Everything in the middle of a drone's V-shaped tailplane meets in this part, 60 a year. The datum is on the centreline, where the axes of two 8 mm spar tubes would cross. From there they run out, swept back 15.8 degrees and rising 11, and each tube starts 35.5 mm out. A bent 5.9 mm steel rod joins them and is put in from above. Two M5 screws with 8 mm sleeves, 22 mm long, stand 17 mm ahead of the datum and 92 behind. A 34 x 12 x 12 mm plug faces down 41 mm behind. On each side a 30 x 35 x 10 mm servo has its output 145 mm out and 60 mm ahead of a control surface's hinge, whose 2 mm wire ends here, about 70 mm from the centreline. Two thin skins, 8.8 % thick on a root chord of 236 mm, are glued over it. Each half reaches 432 mm out and lifts up to 30 N.

So many neighbours at odd angles would otherwise need a dozen small brackets, each glued to its own error. One sintered nylon piece holds them all in position, and there is no tool to pay off at sixty a year.

The steel rod carries the bending across the middle, about 6 N m, so the block only has to hold it. It lies in a trough, open above, that is 9.5 mm wide round the rod's bend and 6.3 mm along its legs, and runs on into a 12 mm socket round each spar.

The screws go through 16 mm bosses whose bores take the metal sleeves. The sleeves carry the clamping force and the nylon doesn't creep under it.

The plug has a pocket with 1.9 mm walls, open below so that its leads rise with it. Each servo has a pocket with ledges for its lugs, and webs tie these bays to the middle and hold the hinge wire's inner end.

Apart from the two screw seats, which rise through the upper skin, the outside follows the inside of both skins, less a glue line of 0.12 mm.

CAD program (FreeCAD, mm):

```python
"""Tail block. The middle of the tailplane: screw bosses, the plug, a trough for the joiner that runs on into both spars' sockets, servo bays and hinge lugs.
x runs aft, y to the right and z up. The origin lies on the centreline, 59 mm ahead of the point where the spars' axes cross and level with it."""

import math
import FreeCAD as App
import Part
from FreeCAD import Vector

BOND = 0.12  # glue line under a formed skin
SLIP = 0.1  # glue line or sliding play in a printed seat
EDGE_LAND = 3  # glued land along a trailing edge
TAIL_TIP_Y, TAIL_DIHEDRAL, TAIL_BLEND = 432, 11, 70
TAIL_ROOT_CHORD, TAIL_TIP_CHORD, TAIL_SWEEP = 236, 126, 150
TAIL_THICKNESS = 0.088
TAIL_SCREW_X, TAIL_PLUG_X, TAIL_SEAT_Z = (42, 151), 100, 16
TAIL_SPAR_D = 8
TAIL_SPAR_SHARE = 0.25
TAIL_SPAR_LENGTH = 415
TAIL_JOINER_D = 5.9
TAIL_JOINER_IN = 60
ELEVATOR_CHORD, ELEVATOR_ARM_Y, ELEVATOR_ENDS = 42, 140, (-62, 280)
TAIL_VANE_R = 4.3
WIRE_D = 2
LINK = 60
SERVO_X, SERVO_Y, SERVO_T = (-22, 8), (-38, -3), 10  # thin wing servo 30 x 35 x 10, about its output
SERVO_SCREWS = ((-26, -20), (12, -20))
BAY_X = (-31, 17)
BAY_Y = (-46, 4)
PLUG = (34, 12, 12)
SLEEVE_D = 8
X, Y, Z = Vector(1, 0, 0), Vector(0, 1, 0), Vector(0, 0, 1)


def tan(degrees):
    return math.tan(math.radians(degrees))


def steps(a, b, count):
    return [a + (b - a) * k / (count - 1) for k in range(count)]


def spline(points):
    curve = Part.BSplineCurve()
    curve.interpolate(Points=points, Parameters=[float(k) for k in range(len(points))])
    return curve.toShape()


def loop(*runs):
    """A closed wire through runs of points: each run is a spline (or a line, or one corner), and lines join them."""
    edges = []
    for run, after in zip(runs, [*runs[1:], runs[0]]):
        if len(run) > 1:
            edges.append(spline(run) if len(run) > 2 else Part.LineSegment(*run).toShape())
        if (run[-1] - after[0]).Length > 1e-6:
            edges.append(Part.LineSegment(run[-1], after[0]).toShape())
    return Part.Wire(edges)


def offset_point(surface, s, t, distance, across):
    """The point t of the section s, moved square to the surface by distance while it stays in the plane across."""
    point = surface(s, t)
    if not distance:
        return point
    normal = (surface(s + 0.05, t) - surface(s - 0.05, t)).cross(surface(s, t + 1e-4) - surface(s, t - 1e-4)).normalize()
    flat = normal - across * normal.dot(across)
    return point + flat * (distance / flat.dot(flat))


def half_thickness(u):
    """The four-digit aerofoil of unit thickness at u squared of its chord; u below 0 is the lower side."""
    x = u * u
    return 5 * (0.2969 * u + math.copysign(1, u) * (-0.126 * x - 0.3516 * x ** 2 + 0.2843 * x ** 3 - 0.1036 * x ** 4))


def tail_plan(y):
    """Leading edge, chord and rise; the V is rounded in the middle."""
    q = abs(y) / TAIL_BLEND
    out = abs(y) if q >= 1 else TAIL_BLEND * (3 + 6 * q * q - q ** 4) / 8
    share = out / TAIL_TIP_Y
    return TAIL_SWEEP * share, TAIL_ROOT_CHORD + (TAIL_TIP_CHORD - TAIL_ROOT_CHORD) * share, out * tan(TAIL_DIHEDRAL)


def tail(y, u):
    edge, chord, rise = tail_plan(y)
    return Vector(edge + chord * u * u, y, rise + chord * TAIL_THICKNESS * half_thickness(u))


def foil_run(surface, y, u0, u1, outset=0):
    """Points of one side of an aerofoil, from u0 to u1, standing outset off the inside of the skin."""
    points = [offset_point(surface, y, u, -outset, Y) for u in steps(u0, u1, 13)]
    if u0 == 0:
        points[0] = Vector(points[0].x, y, surface(y, 0).z)
    return points


def foil_wire(surface, y, outset, x_end):
    """The whole section, cut square at x_end."""
    nose, end = surface(y, 0).x, surface(y, 1).x
    u = math.sqrt((x_end - nose) / (end - nose))
    upper, lower = (foil_run(surface, y, 0, side * u, outset) for side in (1, -1))
    for run in (upper, lower):
        run[-1] = Vector(x_end, y, run[-1].z)
    return loop(upper, lower[::-1])


def tail_loft(section, reach):
    """From -reach to reach: the rounded middle and the two straight halves."""
    middle = Part.makeLoft([section(y) for y in steps(-TAIL_BLEND, TAIL_BLEND, 9)], True, False, False, 8)
    return middle.multiFuse([Part.makeLoft([section(side * TAIL_BLEND), section(side * reach)], True, True) for side in (-1, 1)])


ALONG_Y = App.Placement(Vector(0, 0, 0), App.Rotation(X, -90))
UPSIDE_DOWN = App.Placement(Vector(0, 0, 0), App.Rotation(X, 180))


def pos(x=0, y=0, z=0):
    return App.Placement(Vector(x, y, z), App.Rotation())


def frame(point, x_dir, z_dir):
    return App.Placement(point, App.Rotation(x_dir, z_dir.cross(x_dir), z_dir, "ZXY"))


def at(place, x=0, y=0, z=0):
    return place.multVec(Vector(x, y, z))


def way(place, x=0, y=0, z=0):
    return place.Rotation.multVec(Vector(x, y, z))


def box(xs, ys, zs, place=App.Placement()):
    (x0, x1), (y0, y1), (z0, z1) = sorted(xs), sorted(ys), sorted(zs)
    return Part.makeBox(x1 - x0, y1 - y0, z1 - z0, Vector(x0, y0, z0)).transformed(place.toMatrix())


def rod(d, zs, place=App.Placement()):
    return Part.makeCylinder(d / 2, abs(zs[1] - zs[0]), Vector(0, 0, min(zs))).transformed(place.toMatrix())


def pad(xs, ys, zs, radius, place=App.Placement()):
    """A box with its upright edges rounded."""
    plain = box(xs, ys, zs)
    upright = [e for e in plain.Edges if e.BoundBox.ZLength > 1]
    return plain.makeFillet(radius, upright).transformed(place.toMatrix())


def about(size, middle=0):
    return middle - size / 2, middle + size / 2


def mirrored(solids):
    return Part.Compound(solids).mirror(Vector(0, 0, 0), Y).Solids


def hinge(point, along, aft):
    """The frame of a hinge: y is its axis, x points aft, and the linkage lies on the side of -z."""
    along = Vector(along).normalize()
    aft = (aft - along * along.dot(aft)).normalize()
    return frame(point, aft, aft.cross(along))


def elevator_axis(y):
    edge, chord, rise = tail_plan(y)
    return Vector(edge + chord + EDGE_LAND - ELEVATOR_CHORD, y, rise)


def tail_spar_axis(y):
    edge, chord, rise = tail_plan(y)
    return Vector(edge + chord * TAIL_SPAR_SHARE, y, rise)


ELEVATOR_HINGE = hinge(elevator_axis(ELEVATOR_ARM_Y), elevator_axis(TAIL_TIP_Y) - elevator_axis(ELEVATOR_ARM_Y), X)
TAIL_SPAR = (App.Placement(tail_spar_axis(TAIL_TIP_Y - 4), App.Rotation(Z, tail_spar_axis(TAIL_TIP_Y) - tail_spar_axis(TAIL_BLEND)))
             * pos(0, 0, -TAIL_SPAR_LENGTH))
TAIL_APEX = TAIL_SPAR * pos(0, 0, -at(TAIL_SPAR).y / way(TAIL_SPAR, z=1).y)  # where the axes of both spars meet
TAIL_PLUG = pos(TAIL_PLUG_X, 0, -4) * UPSIDE_DOWN


def plug_room(place, zs, play=SLIP):
    return pad(about(PLUG[0] + 2 * play), about(PLUG[1] + 2 * play), zs, 3 + play, place)


def servo_place(linkage):
    return linkage * pos(-LINK, 0, 0)


def bay_block(linkage, hand=1):
    return box((BAY_X[0] - 3, BAY_X[1] + 3), (hand * (BAY_Y[0] - 3), hand * (BAY_Y[1] + 3)), (-20, 20), servo_place(linkage))


def bay_cuts(linkage, hand=1):
    """The servo's pocket, the ledges for its lugs, its arm's room and two pilot holes; the servo lies toward -y (hand 1) or +y."""
    place = servo_place(linkage)
    return [
        box((SERVO_X[0] - 0.2, SERVO_X[1] + 0.2), (hand * (SERVO_Y[0] - 6), hand * 3), (-20, SERVO_T / 2 + 0.2), place),
        pad(BAY_X, (hand * BAY_Y[0], hand * BAY_Y[1]), (-20, 1), 3, place),
        *(rod(1.7, (0, 6.2), place * pos(x, hand * y, 0)) for x, y in SERVO_SCREWS),
    ]


def vane_room(place, radius, ys, ahead):
    """What a control surface takes from the fixed one: all that lies aft of it, and a cove round its nose."""
    ys = (ys[0] - 0.6, ys[1] + 0.6)
    return [box((-ahead, 90), ys, (-30, 30), place), rod(2 * radius + 1.4, ys, place * ALONG_Y)]


def tail_body(reach, outset):
    return tail_loft(lambda y: foil_wire(tail, y, outset, sum(tail_plan(y)[:2]) - 12), reach)


ELEVATOR_WIRE = (ELEVATOR_ENDS[0] - 10, ELEVATOR_ENDS[1] + 14)

back = at(ELEVATOR_HINGE, 0, ELEVATOR_ENDS[0]).x + 20
along, trough, apex = way(TAIL_SPAR, z=1), TAIL_JOINER_D + 0.4, at(TAIL_APEX)
leg = frame(at(TAIL_SPAR), along.cross(Z), along)
right = [bay_block(ELEVATOR_HINGE), rod(TAIL_SPAR_D + 4, (-20, 110), TAIL_SPAR), box(about(4, TAIL_SCREW_X[1]), (0, 100), (-20, 50)),
         box((-150, 20), (ELEVATOR_ENDS[0] - 13, ELEVATOR_ENDS[0] - 1), (-20, 20), ELEVATOR_HINGE).common(box((150, 300), (0, 200), (-50, 80))),
         box((-170, 20), (ELEVATOR_ENDS[0] - 4, ELEVATOR_ENDS[0] - 1), (-20, 20), ELEVATOR_HINGE),
         box((-LINK - 15, -LINK + 15), (ELEVATOR_ENDS[0] - 2, BAY_Y[0]), (-20, 20), ELEVATOR_HINGE)]
cuts = [*bay_cuts(ELEVATOR_HINGE), *vane_room(ELEVATOR_HINGE, TAIL_VANE_R, ELEVATOR_ENDS, 3.6),
        rod(trough, (-22, 1), leg), box(about(trough), (-30, 0), (-22, TAIL_JOINER_IN + 4), leg),
        rod(TAIL_SPAR_D + 2 * SLIP, (0, 200), TAIL_SPAR), rod(WIRE_D + 0.15, (ELEVATOR_WIRE[0], 0), ELEVATOR_HINGE * ALONG_Y),
        rod(7, (-110, SERVO_Y[0]), servo_place(ELEVATOR_HINGE) * pos(-14, 0, 0) * ALONG_Y)]

part = box((0, back), about(5), (-20, 30)).multiFuse(
    [plug_room(TAIL_PLUG, (-30, 10), 2), *(rod(16, (-20, 30), pos(x, 0, 0)) for x in TAIL_SCREW_X)]).removeSplitter()
part = part.multiFuse([box((apex.x - 4, apex.x + 13), about(52), (-20, 30)), *right, *mirrored(right)]).removeSplitter()
part = part.common(tail_body(170, -BOND)).removeSplitter()
part = part.multiFuse([rod(12, (8, TAIL_SEAT_Z), pos(x, 0, 0)) for x in TAIL_SCREW_X]).removeSplitter()
part = part.cut([box((apex.x - 0.5, apex.x + 9), about(40), (-1, 30)), *cuts, *mirrored(cuts)]).removeSplitter()
# The plug's leads rise with it through windows that are open below
part = part.cut([plug_room(TAIL_PLUG, (-PLUG[2], 10)), box(about(PLUG[0] - 14), about(30), (-PLUG[2] + 1, 10), TAIL_PLUG),
                 *(rod(SLEEVE_D + 2 * SLIP, (-20, 30), pos(x, 0, 0)) for x in TAIL_SCREW_X)]).removeSplitter()

result = part
Part.show(result)
```
